Motor and brake cables drop through the steering gear of our stacker and leave sideways, right above the drive tyre. They must never touch it.

Datum: the gear's underside, on the steering axis; x runs along the wheel's axle. The cables, up to 19 mm thick, come down a 100 bore and go out through 50 mm openings in the fork's cheeks, centred 40 below the gear. The cheeks' inner faces are at x ±60. Rubber bushes clamp the cables in these openings, the thickest at mid-height, and stand 3 proud of the inner faces. The tyre is 300 in diameter and 100 wide, and its top is 80 below the gear.

The gear offers an M5 thread 76 ahead of the axis and another 76 behind. Everything here steers together, so the guard sees only cable weight and road dirt. 30 a year.

The cables need a floor under them and open ends toward both cheeks: a trough. I fold it from 2 mm galvanised sheet with four bends, so it needs no paint and no weld.

Its underside hangs 72 below the gear, which leaves 8 to the tyre. The floor's upper face is then 70 down. A 19 mm cable centred at 40 reaches 49.5, so it normally hangs free and the trough only catches one that sags.

The trough is 124 wide outside, more than the 100 bore, so a cable can't come down beside it. Along the axle it is 110 long, 5 short of each cheek.

Flanges of 26 lie flat against the gear, each with one 5.5 hole at 76. Two screws are enough for a part that carries only cable weight.

The model, in CadQuery:

```python
"""Cable guard."""

import cadquery as cq

SIDES = (1, -1)  # behind and ahead of the steering axis
PASS = {3: 3.4, 4: 4.5, 5: 5.5, 6: 6.6, 8: 9, 10: 11, 12: 13.5, 16: 17.5}  # clearance holes, ISO 273
SKIN, SKIN_R = 2, 3
WHEEL_D = 300
GEAR_Z = 380
CHEEK_X = 60
CABLE_GUARD_HALF, CABLE_GUARD_GAP, CABLE_GUARD_FIXES = 62, 8, [(0, s * 76) for s in SIDES]

low, half = WHEEL_D + CABLE_GUARD_GAP - GEAR_Z, CABLE_GUARD_HALF
r_in, r_out = SKIN_R, SKIN_R + SKIN

# The section of a folded strip
guard = (
    cq.Workplane("YZ")
    .moveTo(-half - 26, -SKIN)
    .lineTo(-half - r_in, -SKIN)
    .tangentArcPoint((r_in, -r_in))
    .lineTo(-half, low + r_out)
    .tangentArcPoint((r_out, -r_out))
    .lineTo(half - r_out, low)
    .tangentArcPoint((r_out, r_out))
    .lineTo(half, -SKIN - r_in)
    .tangentArcPoint((r_in, r_in))
    .lineTo(half + 26, -SKIN)
    .lineTo(half + 26, 0)
    .lineTo(half + r_in, 0)
    .tangentArcPoint((-r_out, -r_out))
    .lineTo(half - SKIN, low + r_out)
    .tangentArcPoint((-r_in, -r_in))
    .lineTo(-half + r_out, low + SKIN)
    .tangentArcPoint((-r_in, r_in))
    .lineTo(-half + SKIN, -r_out)
    .tangentArcPoint((-r_out, r_out))
    .lineTo(-half - 26, 0)
    .close()
    .extrude(CHEEK_X - 5, both=True)
)

holes = cq.Workplane("XY").pushPoints(CABLE_GUARD_FIXES).circle(PASS[5] / 2).extrude(-SKIN)

result = guard.cut(holes)
```
